- Closes the encoder at the rear of a servo motor and carries its socket. IP65.
- Datum: the axis and the housing's rear face, 59.5 mm square with corner channels at 19.3 mm.
- Four M3 threads at (-16.5, 27), (-27, -16.5), (16.5, -27) and (27, 16.5) mm. The mirrored places hold body screws in pockets with walls at 12.3 and 22.5 mm, to be kept covered.
- A 1 mm rubber gasket lies between, to be squeezed by 20%.
- Inside: a 48 mm round board; a wire loop reaches 21.2 mm from the datum.
- Socket: base 17.5 x 23 mm, skirt 11 x 16 mm and 2 mm deep, bonded 32 mm above the axis, 14.3 mm from the datum, 9.3 mm sideways, turned 10 degrees.
- Length free behind the datum: 48.5 mm.
- Quantity: 6,000 a year.

Pockets, a pad and a window in one thin shell suit injection moulding. Glass-filled PBT is stiff enough to press the gasket evenly.

The wall is 2 mm and follows the housing's outline and pockets, so it bears on the gasket all round and clears the board by about 1 mm. At 24.1 mm long, the cover leaves 1.7 mm over the wire loop.

Under each screw, an ear 3.7 mm thick ends in a foot 0.8 mm high. The feet stand on the housing, so the screws clamp solid resin and the gasket gets its 20%.

A raised pad carries the socket; a slide forms its 11.1 x 16.1 mm window. The pad closes one body-screw corner, which is thinned from inside, and 3 mm tabs cover the other three. The sprue breaks off in a dimple in the back, so that its stub doesn't stand out.

CAD program (CadQuery, mm):

```python
"""Encoder cover. z = 0 is its seating face on the squeezed gasket, 0.8 behind the housing's rear face, on which the feet stand; z points to the rear, and y up."""

import math
import cadquery as cq

DRUM_L = 38
ADAPTER_L = 33.5
MOTOR = 60
CHANNEL, CHANNEL_R, BODY_EDGE = 19.5, 5, 0.8  # the corner channels' walls, from the middle
POCKET_ACROSS, POCKET_DEEP, POCKET_R = 12.3, 22.5, 4  # screw pockets beside the channels
SCREW_OUT, SCREW_ACROSS = 27, 16.5  # body and cover screws
DRAFT = 0.5
BRACKET_T = 8
FRAME_L = 37
BODY_SWELL = 0.15
HOUSING_L = 45
BODY_HOLE = 3.3
BOND = 0.05  # room for adhesive, on the diameter
COVER_L, COVER_WALL, SEAM_INSET = 24.1, 2, 0.2
FOOT_H = 0.8
FOOT_PLAY = 0.3
EAR_T, TAB_Z, TAB_T, COVER_EDGE = 3.7, 4.7, 3, 0.5
COVER_PAD, COVER_PAD_H, COVER_PAD_T, COVER_PAD_R = (-3, 22.5), 32, 3.5, 2.5
GATE_MARK_D, GATE_MARK_L, GATE_D = 2.6, 0.4, 1.4  # the sprue breaks off in a dimple
ENCODER_AT = (175.8, 9.3)
ENCODER_TURN = -10
ENCODER_WINDOW = (11, 16)
SOCKET_R = 2.2
SOCKET_DRAFT = 1
MOTOR_X = DRUM_L + ADAPTER_L
FRAME_X = MOTOR_X + BRACKET_T
HOUSING_X = FRAME_X + FRAME_L
BASE_X = HOUSING_X + HOUSING_L
COVER_X = BASE_X + FOOT_H


def pinwheel(x, y):
    return [(x, y), (-y, x), (-x, -y), (y, -x)]


def shrunk(size, by):
    return size[0] - 2 * by, size[1] - 2 * by


def lean(height, angle=DRAFT):
    return height * math.tan(math.radians(angle))


COVER_SCREWS = pinwheel(-SCREW_ACROSS, SCREW_OUT)


def drafted_block(size, radius, z, height, angle=SOCKET_DRAFT, plane="XY"):
    """Of that size at z, and narrowing over height."""
    outline = cq.Sketch().rect(*size).vertices().fillet(radius)
    return cq.Workplane(plane).workplane(offset=z).placeSketch(outline).extrude(height, taper=angle)


def corner_cut(corner, radius, z, height, angle=DRAFT):
    """A rounded notch that opens outward from (x, y) at z, and narrows over height."""
    x, y = corner
    middle = (x + math.copysign(MOTOR / 6, x), y + math.copysign(MOTOR / 6, y), 0)
    return drafted_block((MOTOR / 3, MOTOR / 3), radius, z, height, angle).translate(middle)


def body_outline(swell=0.0):
    """The motor's square with a channel down each corner."""
    side, channel = MOTOR / 2 + swell, CHANNEL + swell
    quarters = zip(pinwheel(side, channel), pinwheel(channel, channel), pinwheel(channel, side))
    points = [point for quarter in quarters for point in quarter]
    return (
        cq.Sketch()
        .polygon(points + points[:1])
        .vertices("not (>X or <X or >Y or <Y)")
        .fillet(CHANNEL_R - swell)
        .reset()
        .vertices(">X or <X or >Y or <Y")
        .fillet(BODY_EDGE)
        .reset()
    )


def screw_pocket(corner, z, length):
    """A drafted pocket beside a channel: its floor is at z, and it opens by length along the axis."""
    return corner_cut(corner, POCKET_R, z + length, -length)


BODY_POCKETS, COVER_POCKETS = pinwheel(POCKET_ACROSS, POCKET_DEEP), pinwheel(-POCKET_ACROSS, POCKET_DEEP)

COVER_SWELL = BODY_SWELL - lean(HOUSING_L) + 0.1


def cover_body():
    """The motor's outline with its screw pockets, from one corner turned about the axis."""
    quadrant = cq.Workplane().box(MOTOR, MOTOR, 3 * COVER_L).translate((-MOTOR / 2, -MOTOR / 2, 0))
    plain = (
        cq.Workplane()
        .placeSketch(body_outline(COVER_SWELL))
        .extrude(COVER_L, taper=DRAFT)
        .intersect(quadrant)
        .cut(screw_pocket(COVER_POCKETS[1], EAR_T, COVER_L - EAR_T))
    )
    # a tab across the other pocket guards the body screw
    tabbed = plain.cut(screw_pocket(BODY_POCKETS[2], TAB_Z + TAB_T, COVER_L - TAB_Z - TAB_T)).cut(
        screw_pocket(BODY_POCKETS[2], TAB_Z, -TAB_Z)
    )
    return (
        tabbed.union(tabbed.rotate((0, 0, 0), (0, 0, 1), 90))
        .union(tabbed.rotate((0, 0, 0), (0, 0, 1), -90))
        .union(plain.rotate((0, 0, 0), (0, 0, 1), 180))
    )


def socket_pad():
    """The encoder socket's pad, which overhangs one channel."""
    side, top = CHANNEL + COVER_SWELL, COVER_PAD_H + 0.1
    root = CHANNEL + CHANNEL_R + 0.5  # inside the body
    return (
        cq.Workplane()
        .moveTo(COVER_PAD[0], root)
        .lineTo(side, root)
        .lineTo(side, top - COVER_PAD_T - COVER_PAD_R)
        .tangentArcPoint((COVER_PAD_R, COVER_PAD_R), relative=True)
        .lineTo(COVER_PAD[1], top - COVER_PAD_T)
        .lineTo(COVER_PAD[1], top)
        .lineTo(COVER_PAD[0], top)
        .close()
        .extrude(COVER_L, taper=DRAFT)
    )


def cover_room():
    """One wall in from the motor's outline and the pockets, so that the wall bears on the gasket all round"""
    height = COVER_L - COVER_WALL
    swell = COVER_SWELL - COVER_WALL
    room = cq.Workplane().rect(MOTOR + 2 * swell, MOTOR + 2 * swell).extrude(height, taper=DRAFT)
    notches = [(corner, CHANNEL_R - swell) for corner in pinwheel(CHANNEL + swell, CHANNEL + swell)]
    for x, y in COVER_POCKETS + BODY_POCKETS:
        corner = (x - math.copysign(COVER_WALL, x), y - math.copysign(COVER_WALL, y))
        notches.append((corner, POCKET_R + COVER_WALL))
    grown = lean(height)  # the notches widen toward the top
    for (x, y), radius in notches:
        corner = (x - math.copysign(grown, x), y - math.copysign(grown, y))
        room = room.cut(corner_cut(corner, radius + grown, height, -height))
    return room


ENCODER_PAD = cq.Plane(
    origin=(ENCODER_AT[1], COVER_PAD_H, ENCODER_AT[0] - COVER_X), xDir=(0, 0, 1), normal=(0, 1, 0)
).rotated((0, 0, ENCODER_TURN))


def encoder_window(above=1):
    """It goes on down through the wall of the corner under the pad, to let the harness by."""
    depth = COVER_PAD_H + above + 1 - (POCKET_DEEP - COVER_WALL)
    return drafted_block(shrunk(ENCODER_WINDOW, -BOND), SOCKET_R, above, -depth, plane=ENCODER_PAD)


def corner_core():
    """Thins that corner from the seating face"""
    low, high = BODY_POCKETS[0], (CHANNEL - COVER_WALL, COVER_PAD_H - COVER_WALL)
    core = drafted_block((high[0] - low[0], high[1] - low[1] - 1), SOCKET_R, 0, TAB_Z)
    return core.translate(((low[0] + high[0]) / 2, (low[1] + high[1]) / 2 + 0.5, 0))


def cover_feet():
    """Under the ears, so that the screws clamp through solid resin."""
    outline = (
        cq.Workplane()
        .placeSketch(body_outline(COVER_SWELL - SEAM_INSET))
        .extrude(-FOOT_H, taper=SOCKET_DRAFT)
    )
    return [
        corner_cut(corner, POCKET_R - FOOT_PLAY, 0, -FOOT_H, SOCKET_DRAFT).intersect(outline)
        for corner in pinwheel(-POCKET_ACROSS - FOOT_PLAY, POCKET_DEEP + FOOT_PLAY)
    ]


def is_pocket_edge(edge):
    """Where a pocket's long wall meets the outside."""
    x, y = abs(edge.Center().x), abs(edge.Center().y)
    return (
        edge.BoundingBox().zlen > COVER_L / 2
        and abs(min(x, y) - POCKET_ACROSS) < 0.5
        and max(x, y) > MOTOR / 2 - 1
    )


cover = cover_body().union(socket_pad())

pad_corner = (COVER_PAD[0], (COVER_PAD_H + MOTOR / 2) / 2, COVER_L)
cover = cover.edges(cq.selectors.NearestToPointSelector(pad_corner)).fillet(COVER_PAD_R)
cover = cover.edges().filter(is_pocket_edge).fillet(BODY_EDGE)
cover = cover.faces(">Z").edges().fillet(COVER_EDGE)

cover = cover.cut(cover_room()).cut(encoder_window()).cut(corner_core())
for foot in cover_feet():
    cover = cover.union(foot)

screw_holes = (
    cq.Workplane("XY", origin=(0, 0, EAR_T))
    .pushPoints(COVER_SCREWS)
    .circle(BODY_HOLE / 2)
    .extrude(-(EAR_T + FOOT_H))
)
cover = cover.cut(screw_holes)

rear = cq.Workplane("XY", origin=(0, 0, COVER_L))
cover = cover.cut(rear.circle(GATE_MARK_D / 2).extrude(-GATE_MARK_L, taper=20))
cover = cover.union(rear.circle(GATE_D / 2).extrude(-GATE_MARK_L))

result = cq.Workplane(obj=cover.val().fix())
```
